- Leads cable into the vee groove of a feed roller, so that it enters level and near the middle.
- Must suit round cable from 1.5 to 25 mm without loose inserts.
- Height of the cable's centre above the bench when it lies in the groove: 54.0 mm for 1.5 mm cable, 56.1 for 5 mm, 60.3 for 12 mm, 68.3 for 25 mm.
- It rests on the front faces of two uprights, each 15 mm wide, outer faces 80 mm apart, outer corners rounded to 3 mm.
- Held by two M6 thumb screws, 65 mm above the bench and 32.5 mm either side of the middle, with heads 14.5 mm across. The user loosens them by hand to change cable size.
- A fixed window begins 105.5 mm above the bench; the guide may not pass it.
- Sideways tugs from the cable, plastic dust. 3,000 a year.

One sliding plate with three holes covers the whole range. I choose 5, 12 and 26.5 mm, placed 5, 15.5 and 37.5 mm above the lower edge, smallest at the bottom because thin cable lies lowest. Cable needs play to slip through, so the 5 mm hole serves up to about 4.5 mm and the 12 mm hole up to about 11 mm; anything thicker goes through the next hole and lies on its lower rim. With the plate at its lowest, the large hole's rim stands at 54.0 mm and carries 12 mm cable at 60.0 mm, 0.3 mm under its height in the groove.

To bring the 5 mm hole up to 56.1 mm the lower edge must stand at 51.1 mm; for 25 mm cable in the large hole it drops to 30.8 mm. Two slots, 7.5 mm wide and 27.5 mm long, give 21.5 mm of travel on the screws, from 29.75 to 51.25 mm. At the top the 54 mm high plate ends at 105.25 mm, 0.25 mm under the brief's limit.

Lowered for 25 mm cable, the plate has its top at 84.8 mm. Under a window that begins at 105.5 mm, that would leave a gap 20.7 mm high, with the blade's edge turning 3 mm behind the uprights' front faces. A taller plate would run into that window when raised, so I ask the window's designer to lengthen the window to reach down behind the plate to 48 mm, with an arch 30 mm wide and up to 84 mm high over the bench for the cable, and 6.6 mm holes for the thumb screws. Until that is done the blade is open to fingers, so the window must be lengthened before the plate is made. The rear window already has this shape, so one sheet can serve both sides. The plate then lies on the 3 mm window instead of right on the uprights, and the M6 x 16 thumb screws still reach 7.5 mm into their threads. The large hole, when idle, still lets a finger through to the blade, so a warning triangle 10 mm wide is marked beside it, clear of the screw heads.

It is laser cut from 2 mm 5052 sheet, tumbled to take the burr off the holes, anodised, and then laser marked with the warning. The narrowest web, between the two smaller holes, is 2 mm, equal to the thickness. The plate is 80 mm wide, so both screw heads clamp it and the window against the uprights; only the outer 2.75 mm of each head lies over a rounded corner, with no upright right behind the window.

CAD program (CadQuery, mm):

```python
"""Guide plate, flat on XY with its lower edge on y = 0.

GUIDE_Z, SLOT_TOP, SLOT_BOTTOM and THUMB_Z are heights over the bench, with the lower edge at GUIDE_Z.
A warning of the blade is laser marked beside the large hole after anodising.
"""

import cadquery as cq

FRAME_W = 80
UPRIGHT_T = 15
INNER_X = FRAME_W / 2 - UPRIGHT_T
SCREW_X = INNER_X + UPRIGHT_T / 2
GUIDE_Z, GUIDE_H, GUIDE_T, GUIDE_R = 48.5, 54, 2, 2
GUIDE_HOLES = [(5, 5), (12, 15.5), (26.5, 37.5)]  # diameter, height over the lower edge
SLOT_W, SLOT_TOP, THUMB_Z = 7.5, 83, 65
SLOT_BOTTOM = THUMB_Z - 2  # lets the smallest hole rise to 56.1 mm over the bench

plate = (
    cq.Workplane("XY")
    .box(FRAME_W, GUIDE_H, GUIDE_T, centered=(True, False, False))
    .edges("|Z")
    .fillet(GUIDE_R)
)

for d, y in GUIDE_HOLES:
    plate = plate.cut(cq.Workplane("XY").center(0, y).circle(d / 2).extrude(GUIDE_T))

slots = (
    cq.Workplane("XY")
    .pushPoints([(x, (SLOT_TOP + SLOT_BOTTOM) / 2 - GUIDE_Z) for x in (-SCREW_X, SCREW_X)])
    .slot2D(SLOT_TOP - SLOT_BOTTOM + SLOT_W, SLOT_W, 90)
    .extrude(GUIDE_T)
)

result = plate.cut(slots)
```
